On top of a robot's head, a ring that passes cyan light covers a status light and sheds whatever drips or is wiped over it. It fits round an upright neck of 58 mm diameter and rests on a flat silicone ring, 106 mm inside and 116 mm outside, which is the datum; a screwed nozzle of 72 mm diameter clamps it from above at 19.75 mm. The light is a flat circuit board of 100 mm diameter round the neck, whose top lies 0.9 mm above the datum and whose LEDs and screw heads need another 5 mm; disinfectant fog settles here, and the yearly need is 300.

Light has to come out and water has to stay out at two places: under the rim and along the neck. I turn the ring from cyan cast acrylic tube, which polishes well; 300 a year don't justify a mould.

The underside is hollowed by 8 mm, which leaves about 7 mm over the board. A rim 5 mm wide remains and covers the silicone ring exactly. The top is 11.75 mm thick, so the nozzle's clamping force passes into a solid ring.

The bore is 58.4 mm and has a groove for a 58 × 2 mm O-ring. Between the groove's floor and the neck are 1.6 mm, so the cord is squeezed by a fifth.

A 17 mm radius round the outer edge lets water run off and leaves 3.9 mm of wall at the hollow's corner. The hollow side and groove are turned first, then the outside, which is polished. Disinfectant crazes acrylic that still holds stress from turning, so the finished ring is annealed for 6 hours at 80 °C and cooled slowly. Alcohol can craze it even then, so it must be wiped with a cleaner free of alcohol.

The part in build123d (millimetres):

```python
"""Lens."""

from build123d import *

DOME_TOP = 1374
LENS_D = 116
LENS_TOP = 1395
LENS_GAP = 1.25
LENS_GROOVE = (61.2, 12, 14.65)
SLEEVE_NECK = 58


def outline(plane, *corners):
    """A closed sketch through corners (u, v) or (u, v, fillet radius)."""
    points = [c[:2] for c in corners]
    turn = sum(a[0] * b[1] - b[0] * a[1] for a, b in zip(points, points[1:] + points[:1]))
    with BuildSketch(plane) as sketch:
        Polygon(*(points if turn > 0 else points[::-1]), align=None)
        for u, v, r in (c for c in corners if len(c) > 2):
            fillet(sketch.vertices().sort_by_distance((u, v, 0))[0], r)
    return sketch.sketch


def half_section(*corners):
    """Half the section of a round piece, as (radius, z)."""
    return outline(Plane.XZ, *corners)


def make_ring(bore, outside, low, high):
    with BuildPart() as part:
        revolve(half_section((bore / 2, low), (outside / 2, low), (outside / 2, high), (bore / 2, high)), Axis.Z)
    return part.part


r, h, bore = LENS_D / 2, LENS_TOP - DOME_TOP - LENS_GAP, SLEEVE_NECK / 2 + 0.2
with BuildPart() as lens:
    revolve(half_section((r - 5, 0), (r, 0), (r, h, 17), (bore, h), (bore, 8.5), (bore + 0.5, 8), (r - 5, 8)), Axis.Z)
    add(make_ring(SLEEVE_NECK, *LENS_GROOVE), mode=Mode.SUBTRACT)

result = lens.part
```
